This housing holds motor and gear of a robot arm's strongest joints in the preceding link. Datum: the joint's split, z toward the output.

- Link: 112 H7 bore, floor at z −59, holes for eight M5 on a 100 mm circle from 22.5°, a 3 mm dowel at −11.25°. Its mouth, 114 mm across from z −9 to −2, must be sealed against water jets.
- Gear: 85 mm across, seated at z 13, eight M4 on a 75 mm circle from 0°, two 3 mm dowels at 22.5° and 202.5°.
- Motor stator: 70 mm across, z −23 to −5; its 66 mm windings stand out 4.5 mm at each end.
- Front shaft bearing: 42 mm across, z 4 to 11.
- Rear shield: 86 mm across, seated at z −30, four M2.5 on a 78 mm circle from 45°.
- Lip seal: 90 mm seat from z 1.5.
- Trim ring: 114 mm inside, z −1.8 to 1.5.

Peaks are 123 N m of torque and about 120 N m of tilt. Quantity: 800 a year.

Motor, bearing and gear must share one axis, so a single turned piece of 6061-T6 carries them all. The stator, bearing and shield seats open to the rear and can be bored in one chucking. The gear gets an 85.04 mm pilot, 2.5 mm deep, at the front.

The outside follows the load. A rim 16 mm tall fits the link's bore with 0.12 mm of play and takes M5 threads 11.5 mm deep. Ahead of it the body slims to 91 mm, then to 84 mm round the stator, where the wall is 7 mm. The thinnest wall between rim and gear is 2.5 mm, between 86 and 91 mm. There 120 N m of bending gives 120,000 / 15,000 = 8 MPa.

A 113.88 mm collar fills the link's mouth. Its groove leaves a 1.5 mm O-ring 1.15 mm of height, a squeeze of 23%. A 67.6 mm pocket clears the front windings.

The rim has no radial threads, as the M5 screws alone hold the housing. Eight radial M4 at z −54 would take no screw here, and cost 6,400 threads a year.

The model, in CadQuery:

```python
"""Large housing."""

import cadquery as cq

RING_TOP = 1.5
SEAT, DEPTH, FLANGE = 112, 59, 6
BOLT, BOLT_LENGTH, BOLT_CIRCLE = 5, 16, 100
RIM, WAIST, ROOM, SHIELD_CIRCLE = 16, 91, 86, 78
STATOR, STACK, WINDING = 70, 18, 66
GEAR, GEAR_SCREW, GEAR_CIRCLE = 85, 4, 75
SMALL_STACK = 10
PLAY = 0.04
TIGHT = 0.02
SLIP = 0.03
SEAT_PLAY = 0.12  # of a module in its link, H7/e7
SHOULDER = 1
LEAD_IN = 0.5
SCREWS = 8  # in each ring of screws
BOLT_TURN = 22.5
DOWEL = 3
DOWEL_DEPTH = 5.5
DOWEL_TURN = 11.25
COLLAR = (-7.5, RING_TOP)  # the housing's front seat, which carries the ring and the O-ring
CORD_AT = -6
CORD_GROOVE = 2
GLAND = 1.15
GEAR_FACE, GEAR_PILOT, GEAR_THREAD = 13, 2.5, 7
FRONT_BEARING, FRONT_BEARING_AT = (30, 42, 7), 4  # 6806
STACK_TOP = -5
END_TURNS = 4.5
SHIELD = (-30, -22)
SHIELD_SCREWS = 4
SHIELD_TURN = 45
SMALL_SCREW = 2.5
PITCH = {2.5: 0.45, 3: 0.5, 4: 0.7, 5: 0.8, 6: 1}
TAP_DRILL = {2.5: 2.05, 3: 2.5, 4: 3.3, 5: 4.2, 6: 5}


def half_section(*corners):
    """The outline that is revolved about z. A corner is (diameter, z), with a chamfer as third number."""
    points = []
    for before, (d, z, *size), after in zip(corners[-1:] + corners[:-1], corners, corners[1:] + corners[:1]):
        corner = cq.Vector(d / 2, z)
        if size:
            for end in (before, after):
                along = (cq.Vector(end[0] / 2, end[1]) - corner).normalized()
                points.append(corner + along * size[0])
        else:
            points.append(corner)
    return cq.Workplane("XZ").polyline([(p.x, p.y) for p in points]).close()


def tap(places, d, depth):
    """A blind thread, drilled three pitches deeper."""
    return places.cboreHole(TAP_DRILL[d], d, depth, depth + 3 * PITCH[d])


collar = SEAT + 2 * SHOULDER
nose = GEAR + 5
setback = STACK - SMALL_STACK
shield = SHIELD[1] - setback
slim, step = SHIELD_CIRCLE + 6, shield + 3  # the slim waist's diameter, and where it begins

seat, front, groove, (low, high) = SEAT - SEAT_PLAY, collar - SEAT_PLAY, collar - 2 * GLAND, COLLAR
bearing, lip = FRONT_BEARING[1] + SLIP, FRONT_BEARING_AT + FRONT_BEARING[2]
pocket = STACK_TOP + END_TURNS + 1.5

housing_section = half_section(
    (ROOM, -DEPTH, LEAD_IN), (seat, -DEPTH, LEAD_IN), (seat, RIM - DEPTH), (WAIST, RIM - DEPTH), (WAIST, step), (slim, step), (slim, low),
    (front, low, 0.3), (front, CORD_AT), (groove, CORD_AT), (groove, CORD_AT + CORD_GROOVE), (front, CORD_AT + CORD_GROOVE), (front, high),
    (nose, high), (nose, GEAR_FACE + GEAR_PILOT, 1), (GEAR + PLAY, GEAR_FACE + GEAR_PILOT, LEAD_IN), (GEAR + PLAY, GEAR_FACE),
    (bearing - 3, GEAR_FACE), (bearing - 3, lip), (bearing, lip), (bearing, pocket, LEAD_IN), (WINDING + 1.6, pocket),
    (WINDING + 1.6, STACK_TOP), (STATOR + 0.05, STACK_TOP), (STATOR + 0.05, shield, LEAD_IN), (ROOM, shield))

gear_face = cq.Workplane("XY", origin=(0, 0, GEAR_FACE))
mouth = cq.Workplane(cq.Plane(origin=(0, 0, -DEPTH), xDir=(1, 0, 0), normal=(0, 0, -1)))
shield_face = cq.Workplane(cq.Plane(origin=(0, 0, shield), xDir=(1, 0, 0), normal=(0, 0, -1)))

body = housing_section.revolve(360, (0, 0, 0), (0, 1, 0))

# What the link is fixed to: axial threads and a dowel.
body = tap(body.copyWorkplane(mouth).polarArray(BOLT_CIRCLE / 2, BOLT_TURN, 360, SCREWS),
           BOLT, BOLT_LENGTH - FLANGE + 1.5)
body = body.copyWorkplane(mouth).polarArray(BOLT_CIRCLE / 2, DOWEL_TURN, 360, 1).hole(DOWEL - TIGHT, DOWEL_DEPTH)

body = tap(body.copyWorkplane(gear_face).polarArray(GEAR_CIRCLE / 2, 0, 360, SCREWS),
           GEAR_SCREW, GEAR_THREAD + 1.5)
body = tap(body.copyWorkplane(shield_face).polarArray(SHIELD_CIRCLE / 2, SHIELD_TURN, 360, SHIELD_SCREWS),
           SMALL_SCREW, 7)

# They clock the circular spline, and catch it if an overload passes the screws' friction.
body = body.copyWorkplane(gear_face).polarArray(GEAR_CIRCLE / 2, BOLT_TURN, 360, 2).hole(DOWEL - TIGHT, DOWEL_DEPTH)

result = body
```
